The stirrer of a cooking machine hangs from one vertical shaft, which goes in from above. Heights count from the underside of the arm that holds it.

Two 6001 bearings (12 x 28 x 8) sit between -3 and 13. The motor's tang, 5 thick and 10 wide, comes down to 14.3. A 12 mm lip seal runs between -12 and -7. The cast carrier has a 10 mm bore from -14 to -31, with a keyway for a 3 x 3 x 14 key, and a 1 mm shim above it. Under the carrier lies a 0.8 mm disc, then an M8 hand nut, so that the cook can pull the carrier off for washing.

Torque is 6 N m, 9.5 at peak, at 60 rpm. At 6 N m a jammed blade also pushes sideways with 95 N at height -119. Steam and detergent reach the lower end. Yearly quantity 3,000.

I turn it from cold-drawn 303, which resists detergent and cuts cleanly, and grind the bearing seat and the seal's track.

A 16 mm head rests on the upper bearing and an E-clip in a 9 mm groove holds the shaft under the lower one, so it can move neither way. A slot 5.1 wide in the head takes the tang. The motor then slips on from above.

The bearing seat is 12.01 mm for a firm fit, the seal's track 11.98. At -13 the shaft steps down to 10, and the shim bears on that shoulder. The keyway is 1.8 deep.

The clip's groove is the weakest section: the jam bends it with 95 × 0.115 = 10.9 N m, 153 MPa. At peak torque, with shear, it is about 270 MPa, above soft bar's yield, which may be as low as 190. Soft bar won't do, so the note at the head of the model calls for cold-drawn 303 with a yield of at least 350 MPa, 1.3 times the peak stress.

Below the carrier an M8 thread runs from -32 to -40.3, with a relief above it so that the nut clamps the disc and doesn't run out of thread.

The model, in CadQuery:

```python
"""Main shaft. Slotted for the gearmotor's tang, keyed for the carrier, M8 for the hub nut"""
# Cold-drawn 303 with a yield of at least 350 MPa: the clip's groove sees about 270 at peak torque

import cadquery as cq

BEARING_T = 8
BEARING_TOP = 13
JOURNAL = 12.01
SEAL_TRACK = 11.98
DISC_Z = -31
CARRIER_HUB = -14
SHIM = (16, 1)
MAIN_SEAT = 10
MAIN_HEAD = (16, 19.5)
TANG = 5
MAIN_KEY_Z, MAIN_END = -21.6, -40.3
MAIN_KEY = (3, 14, 1.8, 1.4)  # DIN 6885 A: width, length, depth in the shaft and in the hub

BEARING_FOOT = BEARING_TOP - 2 * BEARING_T
MAIN_SHOULDER = CARRIER_HUB + SHIM[1]


def main_shaft_section():
    track, r, seat, head = SEAL_TRACK / 2, JOURNAL / 2, MAIN_SEAT / 2 - 0.01, MAIN_HEAD[0] / 2
    return [
        (3.2, MAIN_END), (4, MAIN_END + 0.8), (4, DISC_Z - 1),
        (3.1, DISC_Z - 1), (3.1, DISC_Z + 1.5),
        (seat - 0.4, DISC_Z + 1.5), (seat, DISC_Z + 1.9), (seat, MAIN_SHOULDER),
        (track - 0.2, MAIN_SHOULDER), (track, MAIN_SHOULDER + 0.7), (track, BEARING_FOOT - 1.15),
        (4.5, BEARING_FOOT - 1.15), (4.5, BEARING_FOOT),
        (r, BEARING_FOOT), (r, BEARING_TOP),
        (head, BEARING_TOP), (head, MAIN_HEAD[1] - 0.4), (head - 0.4, MAIN_HEAD[1]),
    ]


shaft = (
    cq.Workplane("XZ")
    .polyline([(0, MAIN_END), *main_shaft_section(), (0, MAIN_HEAD[1])])
    .close()
    .revolve(360, (0, 0, 0), (0, 1, 0))
)

tang_slot = (
    cq.Workplane("XY", origin=(0, 0, BEARING_TOP + 1))
    .rect(18, TANG + 0.1)
    .extrude(MAIN_HEAD[1] - BEARING_TOP - 1)
)

keyway = (
    cq.Workplane("YZ", origin=(MAIN_SEAT / 2 - MAIN_KEY[2], 0, MAIN_KEY_Z))
    .slot2D(MAIN_KEY[1], MAIN_KEY[0], 90)
    .extrude(3)
)

result = shaft.cut(tang_slot).cut(keyway)
```
